Between a drone's rear equipment bay and its tail cone stands one bulkhead, which supports the bay's tray and hatch rim and keeps the fuselage in shape. Heights are in mm from the floor, widths from the centre plane. The skin's inside is about 107 wide there, from z = 154 to 235, with a 25 wide glass tape along the keel. The tray is 3 thick with its top at z = 187, and has tenons at x = ±8 to 24. The rim's single tenon spans x = ±10 at z = 222.2 to 224.6. Servo and switch leads pass between z = 195 and 210, as far out as x = ±33. In a hard landing the tray puts 13 N on this bulkhead; in flight the tailplane's 30 N bends the cone behind it. Make it light, for 120 aircraft a year.

The loads are small, so weight and location matter more than strength. Birch plywood, 3 mm thick and laser-cut, gives a light ring whose mortises hold tray and rim in place during bonding. Its edge follows the skin with a glue line of 0.15 mm at the rear face, which the hull's taper opens to as much as 0.6 mm at the front and thickened epoxy fills, and so holds the section's shape where the cone begins.

Two windows take out the middle. The upper one, 84 mm wide at z = 192 and 64 at z = 217, passes the leads. The lower one lies between z = 163 and 179. The bar between them is 13 mm high and carries the tray's two mortises, with 4.9 mm of plywood above and below each. Another 5 mm separates the upper window from the rim's mortise.

All mortises have 0.1 mm of play round the tenon. A shallow notch at the bottom lets the keel tape run through unbroken.

The model, in CadQuery:

```python
"""Deck frame, drawn flat: x across from the centre plane, y up from the floor (the brief's z), z forward through the plywood."""

import math
import cadquery as cq

HULL = ((-301, 27, 178, 232, 2.0), (-265, 41, 165, 245, 2.1), (-220, 55, 154, 259, 2.35), (-160, 70, 144, 273, 2.6), (-90, 81, 137, 282, 2.7), (-15, 86, 133, 287, 2.7), (70, 87, 131, 286, 2.7), (170, 85, 134, 277, 2.7),
        (280, 78, 143, 262, 2.7), (380, 68, 148, 249, 2.65), (480, 54, 153, 236, 2.55), (580, 39, 156, 224, 2.45), (670, 26, 159, 213, 2.3), (745, 18, 165, 209, 2.2), (806, 11, 178, 208, 2.1))
WALL = 1.5
DRAFT = 0.03
BOND = 0.15
PLY = 3
PLAY = 0.1
TAPE = 0.3
TAPE_BED = 0.25
TAPE_W = 25
REAR_HATCH = ((281, 253), (470, 225))
FRAME_Y = 472.5
TRAY_TENONS = (8, 24)
RIM_TENON = 10
DECK_TRAY_Z = 187
SIDES = (1, -1)  # left, right


def rectangle(xs, ys):
    return (xs[0], ys[0]), (xs[1], ys[0]), (xs[1], ys[1]), (xs[0], ys[1])


def prism(corners, radius=0):
    """A polygon through the plywood and beyond, with rounded corners if asked."""
    body = cq.Workplane("XY", origin=(0, 0, -PLY)).polyline(corners).close().extrude(2 * PLY)
    return body.edges("|Z").fillet(radius) if radius else body


def between(rows, x):
    """The two rows about x, and how far x lies from the first to the second."""
    k = min(max(sum(r[0] <= x for r in rows), 1), len(rows) - 1)
    return rows[k - 1], rows[k], (x - rows[k - 1][0]) / (rows[k][0] - rows[k - 1][0])


def smooth(rows, x):
    """The row at x, on a fair curve through the given rows."""
    a, b, t = between(rows, x)
    k, step = rows.index(a), b[0] - a[0]
    rate = lambda j, i: (rows[j + 1][i] - rows[j][i]) / (rows[j + 1][0] - rows[j][0])
    slope = lambda j, i: (rate(max(j - 1, 0), i) + rate(min(j, len(rows) - 2), i)) / 2
    return x, *((1 + 2 * t) * (1 - t) ** 2 * a[i] + t * (1 - t) ** 2 * step * slope(k, i) + t * t * (3 - 2 * t) * b[i] + t * t * (t - 1) * step * slope(k + 1, i) for i in range(1, len(a)))


def hull_section(row, inset, thick):
    """The whole full, rounded section, as a plate about z = 0."""
    _, half, low, top, power = row
    half, high, points = half - inset, (top - low) / 2 - inset, []
    for k in range(13):
        s, c = math.sin(k * math.pi / 12), math.cos(k * math.pi / 12)
        r = (abs(s) ** power + abs(c) ** power) ** (-1 / power)
        points.append((half * r * s, (low + top) / 2 + high * r * c))
    pace = half * math.pi / 12
    steps = list(range(len(points)))
    return (
        cq.Workplane("XY", origin=(0, 0, -thick / 2))
        .spline(points, tangents=[(pace, -DRAFT * pace), (-pace, -DRAFT * pace)], parameters=steps, scale=False)
        .spline([(-x, y) for x, y in reversed(points)], tangents=[(-pace, DRAFT * pace), (pace, DRAFT * pace)], parameters=steps, scale=False)
        .wire()
        .extrude(thick)
    )


def sill_z(ends, y):
    (y0, z0), (y1, z1) = ends
    return z0 + (z1 - z0) * (y - y0) / (y1 - y0)


def tape_notch(row):
    edge = row[2]
    notch = prism(rectangle((-TAPE_W / 2 - 0.5, TAPE_W / 2 + 0.5), (edge - 8, edge + 8)))
    return notch.cut(hull_section(row, WALL + TAPE_BED + TAPE + 0.2, 2 * PLY))


def mortises(xs, top, high=PLY):
    """For a pair of tenons."""
    return [prism(rectangle((side * (xs[0] - PLAY), side * (xs[1] + PLAY)), (top - high - PLAY, top + PLAY))) for side in SIDES]


def rim_mortise():
    """For the rear rim's tenon."""
    top = sill_z(REAR_HATCH, FRAME_Y - PLY / 2) - 0.3
    return prism(rectangle((-RIM_TENON - PLAY, RIM_TENON + PLAY), (top - 2.4 - PLAY, top + PLAY)))


def both_sides(corners, radius=0):
    """An outline that is symmetric about x = 0, from its corners on the left."""
    return prism([*corners, *((-x, y) for x, y in reversed(corners))], radius)


windows = [both_sides([(22, 163), (38, DECK_TRAY_Z - 8)], 4), both_sides([(42, DECK_TRAY_Z + 5), (32, 217)], 6), *mortises(TRAY_TENONS, DECK_TRAY_Z), rim_mortise()]

rows = [smooth(HULL, FRAME_Y + s * PLY / 2) for s in SIDES]
row = (0, min(r[1] for r in rows), max(r[2] for r in rows), min(r[3] for r in rows), min(r[4] for r in rows))

result = hull_section(row, WALL + BOND, PLY)
for window in windows:
    result = result.cut(window)
result = result.cut(tape_notch(row))  # room for the seam tapes
```
